- Floor under a router's bed. It carries the control board and the sheet parts that guide the leads. Light loads only; 500 a year.
- Datum: middle of the machine, at the end plates' lower edge; x right, y rear, z up.
- End plates' inner faces at y ±256. M3 threads in front at (-70, 23), (90, 23) and (-141, 35) in x, z; at the rear at (-104, 10) and (107, 10).
- Rails at x ±158; underside of the bed at z 44.
- A cable arm on the gantry sweeps everything left of x = -133 from y -216 to 228, and passes under the motor.
- A motor occupies x -157 to -115 from y 216 to the rear.
- Board supports, 6 high: x -90 and 50, y 155 and 249.
- M3 fixings for sheet parts, in x, y: (-100, 76.5), (15, 76.5), (130, 76.5), (-115.5, -20), (-115.5, 50), (-85, 97), (47, 97). A conduit post stands at (-26, -30).
- A 16 mm stop switch comes through in front at x 146, z 22, a plug at x -139, z 20.5, 10.8 mm across its barbs.
- The board's drivers need air from below, near (-20, 128).

Leads and a board weigh little, so 1 mm galvanised sheet is enough. It is cut by laser and bent, needs no tool of its own and no paint.

The floor stops at x = -127, 6 mm clear of the cable arm, and is cut back round the motor. Lips 7 mm high stiffen both long edges. In front a wall 43 mm high, with a 10 mm return, takes the three screws and ends 1 mm under the bed. It is cut out round the stop switch and the plug.

At the rear two tabs of 14 mm are bent up for the M3 screws. Between them the floor runs on to 1 mm short of the plate. Without that tongue the rear board supports would stand only 4 mm from the edge, too near for clinching; now they have 6 mm. The board's supports and the nuts are clinched into 4.2 mm holes, so none of them has to be held from below. Twelve slots of 4 × 32 mm let in about 15 cm² of air.

The model, in CadQuery:

```python
"""Tray. z = 0 is the underside."""

import cadquery as cq

y_screw_z = 49
clear = {3: 3.4, 4: 4.5, 5: 5.5}  # clearance holes
rail_len = 512
plate_bottom = -35
stop_button = (146, -13)
spare_hole = (-139, -14.5)
blank_d = 12
sheet_t = 1
tray_left, tray_right, tray_lip, tray_wall, tray_return, tray_end = -127, 156, 7, 43, 10, 253
tray_wall_half, tray_motor_cut, tray_tab_w, tray_tab_h = 154, (-113, 208), 14, 16
tray_tabs, tray_tab_hole = (-104, 107), 10
tray_tongue_end, tray_relief = 255, 2  # between the tabs the floor runs on, to give the board's rear standoffs their edge distance
tray_screws = [(-70, 22), (90, 22)]
duct_tab_screw = (-141, 34)
duct_screws = [(-115.5, -20), (-115.5, 50)]
partition_y = 68
partition_screws = [(x, partition_y + 8.5) for x in (-100, 15, 130)]
post = (-26, -30)
lid_front = 105
lid_screws = [(-85, lid_front - 8), (47, lid_front - 8)]
vent_at, vent_w, vent_len, vent_pitch, vent_count = (-20, 128), 4, 32, 12, 12  # air for the drivers comes in under the board cover
board_at = (-20, 202)
clinch_hole = 4.2
board_holes = [(sx * 70, sy * 47) for sx in (-1, 1) for sy in (-1, 1)]
floor_z = y_screw_z + plate_bottom + sheet_t
front_taps = [(x, z + floor_z - y_screw_z) for x, z in (*tray_screws, duct_tab_screw)]
standoffs = [(board_at[0] + x, board_at[1] + y) for x, y in board_holes]
sheet_screws = duct_screws + partition_screws + lid_screws


def block(xs, ys, zs):
    return cq.Workplane("XY", origin=(xs[0], ys[0], zs[0])).box(
        xs[1] - xs[0], ys[1] - ys[0], zs[1] - zs[0], centered=False
    )


def bent(xs, ys, zs, inner_xs, inner_ys, inner_zs, bends):
    """A sheet bent along the selected edges, with an inside radius of one thickness."""
    outside = block(xs, ys, zs).edges(bends).fillet(2 * sheet_t)
    inside = block(inner_xs, inner_ys, inner_zs).edges(bends).fillet(sheet_t)
    return outside.cut(inside)


end, t = rail_len / 2, sheet_t

# floor with its side lips
floor = bent(
    (tray_left, tray_right), (-tray_end, tray_end), (0, tray_lip),
    (tray_left + t, tray_right - t), (-tray_end, tray_end), (t, tray_lip),
    "|Y and <Z",
)

# front wall with its return
wall_xs = (-tray_wall_half, tray_wall_half)
front = bent(
    wall_xs, (-end, tray_return - end), (0, tray_wall),
    wall_xs, (t - end, tray_return - end), (t, tray_wall - t),
    "|X and <Y",
).cut(block(wall_xs, (-tray_end, tray_return - end), (0, t)))

tray = (
    floor.union(front)
    .cut(block((-tray_wall_half, tray_left + 2 * t), (-end, -tray_end), (0, tray_lip + t)))
    .cut(block((tray_left, tray_motor_cut[0]), (tray_motor_cut[1], end), (0, tray_lip)))
)

# rear tabs, and the tongue between them
for x in tray_tabs:
    tab_xs = (x - tray_tab_w / 2, x + tray_tab_w / 2)
    tray = tray.union(
        bent(
            tab_xs, (tray_end, end), (0, tray_tab_h),
            tab_xs, (tray_end, end - t), (t, tray_tab_h),
            "|X and >Y and <Z",
        )
    )
beside = tray_tab_w / 2 + tray_relief
tray = tray.union(block((tray_tabs[0] + beside, tray_tabs[1] - beside), (tray_end, tray_tongue_end), (0, t)))

# openings in the front wall
x, z = stop_button[0], stop_button[1] - plate_bottom
tray = tray.cut(
    block((x - 12, tray_right), (-end, t - end), (z - 12, z + 12)).edges("|Y and <X").fillet(4)
)
front_plane = cq.Workplane("XZ", origin=(0, -end, 0))
tray = tray.cut(
    front_plane.pushPoints([(spare_hole[0], spare_hole[1] - plate_bottom)]).circle(blank_d / 2).extrude(-t)
)
tray = tray.cut(
    front_plane.pushPoints([(x, z - plate_bottom) for x, z in front_taps]).circle(clear[3] / 2).extrude(-t)
)

# holes in the rear tabs
tray = tray.cut(
    cq.Workplane("XZ", origin=(0, end, 0))
    .pushPoints([(x, tray_tab_hole) for x in tray_tabs])
    .circle(clear[3] / 2)
    .extrude(t)
)

# holes and vents in the floor
tray = tray.cut(cq.Workplane("XY").pushPoints(sheet_screws + standoffs).circle(clinch_hole / 2).extrude(t))
tray = tray.cut(cq.Workplane("XY").pushPoints([post]).circle(clear[3] / 2).extrude(t))
tray = tray.cut(
    cq.Workplane("XY")
    .center(*vent_at)
    .rarray(vent_pitch, 1, vent_count, 1)
    .slot2D(vent_len, vent_w, 90)
    .extrude(t)
)

result = tray
```
